- Carries the round glass stage plate of a microscope stand in its recess and lets the user tip the plate out by hand.
- Datum: centre of the recess floor, x to the rear.
- Recess in the metal base: 101 mm across, 7 mm deep.
- Glass plate: 100 x 4 mm with 0.3 mm edge chamfers, about 79 g. Its top must lie flush with the deck within 0.2 mm.
- Two spring clips on the deck press on the plate with about 1.2 N each. They are swung aside before it is tipped.
- Light comes up through the middle 60 mm of the floor and must not be blocked.
- A finger pressing the plate's rear edge, at about x = 46, must raise the front edge clear of the deck.
- Water and 70% ethanol get under the plate. A gutter and a drain at x = -45 lie in the floor and need cleaning, so this part must lift out without tools. The gutter is 4 mm wide and starts at x = -33, at the edge of a 66 mm glass diffuser that lies flush in the floor.
- 3,000 a year, room use at 5 to 40 °C.

Tipping the plate needs a support that ends short of the rear edge. The seat is a flat ring, 1.5 mm thick, with a rim 1.5 mm higher round its outside. The rim stops at x = 35, leaving about a quarter of the circle open at the rear. Pressed there, the plate's edge drops up to 1.5 mm over 15 mm, and the front, 85 mm from the tipping line, rises about 8 mm. That is twice the plate's thickness, so fingers can grip it. With the clips swung aside, the push is 0.77 N x 35 / 11 = 2.5 N.

Floor, rim and glass add up to 1.5 + 1.5 + 4 = 7 mm, the recess's depth, which makes the plate flush by nominal sizes.

I mould it in ABS, which gives the glass a softer bed than the metal floor. The 100.5 mm outside leaves 0.25 mm all round, so the seat lifts out and bares the gutter. Its outside narrows to 100.3 mm at the top, as draft. The 80 mm bore leaves the 60 mm of light free, and the floor round it, 10 mm wide, still catches the plate's rear edge.

The drain sets the bore's size. A 60 mm bore, matched to the light, would cut the drain off: the seat would lie flat on the diffuser from x = -30 to the gutter's start at x = -33, and about 4 ml could stand in the bore, 1.5 mm deep, and only seep away. At 80 mm, the gutter lies open from x = -33 to x = -40, and runs on under the seat to the drain. Nothing keeps the round seat from turning, and a slot from a 60 mm bore, even 20 mm wide, would begin to cover the gutter at about 12 degrees askew. The round bore leaves it open whichever way the seat is put back. The rim's open quarter must still face the rear, or a push there won't tip the plate.

CAD program (build123d, mm):

```python
"""Plate seat."""

from build123d import *

CUT = Mode.SUBTRACT
plate_d = 100
plate_tip_x = 35
seat_t, seat_rim = 1.5, 1.5
bore_d = 80  # reaches past the 66 mm diffuser, so that the gutter is open however the seat is turned


def turned(*points):
    """A solid of revolution about z from its (diameter, z) corners."""
    with BuildPart() as part:
        with BuildSketch(Plane.XZ):
            Polygon(*[(d / 2, z) for d, z in points], align=None)
        revolve(axis=Axis.Z)
    return part.part


with BuildPart() as part:
    add(turned((bore_d, 0), (plate_d + 0.5, 0), (plate_d + 0.3, seat_t + seat_rim), (plate_d - 3, seat_t + seat_rim), (plate_d - 3.2, seat_t), (bore_d + 0.1, seat_t)))
    with Locations((plate_tip_x, 0, seat_t)):  # the rim stops short of the rear, so that a push there tips the plate up
        Box(plate_d, plate_d, seat_rim, align=(Align.MIN, Align.CENTER, Align.MIN), mode=CUT)

result = part.part
```
